- One of two large wheels that a 14 g flying toy rolls on and that keep its propellers off floors, walls and ceilings.
- Datum: the wheel's mid-plane on the axle; "inward" points to the craft.
- Axle: 1 mm carbon rod, ending 0.8 inward of the plane. Wheel and rod turn together, and the rod must not come through outside.
- Propeller tips: up to 34.5 from the axle's centre, and no nearer than 4.8 inward of the plane. Along the axle itself the first 20 mm inward are free.
- Outer diameter no more than 85.
- Load: 0.07 N rolling; up to 5 N at the rim in a fall, beyond which the rod breaks.
- Air from the propellers should pass through.
- At most 0.7 g each.
- Needed: 200,000 a year.

The diameter follows from the propellers: at 75.5 mm the rim stands 3.2 mm beyond their tips.

To stay under 0.7 g the wheel is an open lattice of 0.85 mm round bars in a hoop 1.1 mm wide. That comes to about 500 mm³, or 0.57 g in PA6, which bends and springs back in a fall. Four straight spokes and four forked ones meet the hoop every 30°, so no stretch of rim is longer than 20 mm. A square ties the straight spokes together.

It is injection moulded and parted in the lattice's own plane, so each half forms half of every bar. Feeding at the hub fills all spokes together.

The boss reaches 5.6 mm inward and takes the rod 4.8 mm deep, which keeps the wheel square to it. Three flats in the bore bite 0.06 mm each and take up moulding scatter. The bore is closed outside, and four gussets brace the boss.

The part in CadQuery (millimetres):

```python
"""Wheel."""

from math import cos, radians, sin

import cadquery as cq

WHEEL_D = 75.5
CRUSH = 0.06  # three flats in a bore that is pressed onto a rod take up the scatter of moulding
AXLE_D = 1
HOOP_W, HOOP_T, SPOKE_D, KNOT_D = 1.1, 0.85, 0.85, 0.95
HOOP_R = (WHEEL_D - HOOP_T) / 2
SQUARE_R, FORK_R, FORK_ANGLE = 20.1, 22.4, 15
HUB_D, HUB_T = 5.2, 1.3
HUB_BOSS_D, HUB_BOSS_L = 2.2, 5.6
GUSSET_T, GUSSET_H = 0.65, 3
HUB_BORE, HUB_LEAD, HUB_FLOOR = 0.97, 0.5, 0.8


def both_sides(half):
    """A whole outline from its right half."""
    return [*half, *((-x, y) for x, y in reversed(half) if x)]


def gripping_bore(bore_d, rod_d, depth, lead):
    """It runs up from its mouth at z = 0, where a cone leads the rod in."""
    flats = cq.Workplane("XY").polygon(3, rod_d - 2 * CRUSH, circumscribed=True).extrude(depth)
    cone = cq.Solid.makeCone(rod_d / 2 + 0.15, rod_d / 2 - 0.15, lead)
    return cq.Workplane("XY").circle(bore_d / 2).extrude(depth).intersect(flats).union(cq.Workplane(obj=cone))


def wheel_bars():
    """The ends of each bar of the lattice."""
    polar = lambda r, angle: cq.Vector(r * cos(radians(angle)), r * sin(radians(angle)), 0)
    for a in range(0, 360, 90):
        yield polar(HUB_D / 2 - 1, a), polar(HOOP_R, a)
        yield polar(SQUARE_R, a), polar(SQUARE_R, a + 90)
        yield polar(HUB_D / 2 - 1, a + 45), polar(FORK_R, a + 45)
        for way in (1, -1):
            yield polar(FORK_R, a + 45), polar(HOOP_R, a + 45 + way * FORK_ANGLE)


def make_wheel():
    wheel = (
        cq.Workplane("XZ")
        .pushPoints([(HOOP_R, 0)])
        .slot2D(HOOP_W, HOOP_T, 90)
        .revolve(360, (0, 0, 0), (0, 1, 0))
        .rotate((0, 0, 0), (0, 0, 1), FORK_ANGLE)
    )
    for r, start in ((SQUARE_R, 0), (FORK_R, 45)):
        wheel = wheel.union(cq.Workplane("XY").polarArray(r, start, 360, 4).sphere(KNOT_D / 2))
    bars = [
        cq.Workplane(cq.Plane(a, (0, 0, 1), b - a)).circle(SPOKE_D / 2).extrude((b - a).Length).val()
        for a, b in wheel_bars()
    ]
    wheel = wheel.union(cq.Workplane("XY").newObject(bars))
    hub = [(0, -HUB_T / 2), (HUB_D / 2 - 0.3, -HUB_T / 2), (HUB_D / 2, 0), (HUB_D / 2 - 0.3, HUB_T / 2), (HUB_BOSS_D / 2 + 0.08, HUB_T / 2),
           (HUB_BOSS_D / 2, HUB_BOSS_L), (0, HUB_BOSS_L)]
    wheel = wheel.union(cq.Workplane("XZ").polyline(hub).close().revolve(360, (0, 0, 0), (0, 1, 0)))
    gusset = both_sides([(HUB_D / 2 + 0.5, 0), (HUB_D / 2 + 0.4, 0.35), (HUB_BOSS_D / 2 - 0.1, GUSSET_H)])
    for plane in ("XZ", "YZ"):
        wheel = wheel.union(cq.Workplane(plane).polyline(gusset).close().extrude(GUSSET_T / 2, both=True))
    bore = gripping_bore(HUB_BORE, AXLE_D, HUB_BOSS_L - HUB_FLOOR, HUB_LEAD)
    return wheel.cut(bore.rotate((0, 0, 0), (1, 0, 0), 180).translate((0, 0, HUB_BOSS_L)))


result = make_wheel()
```
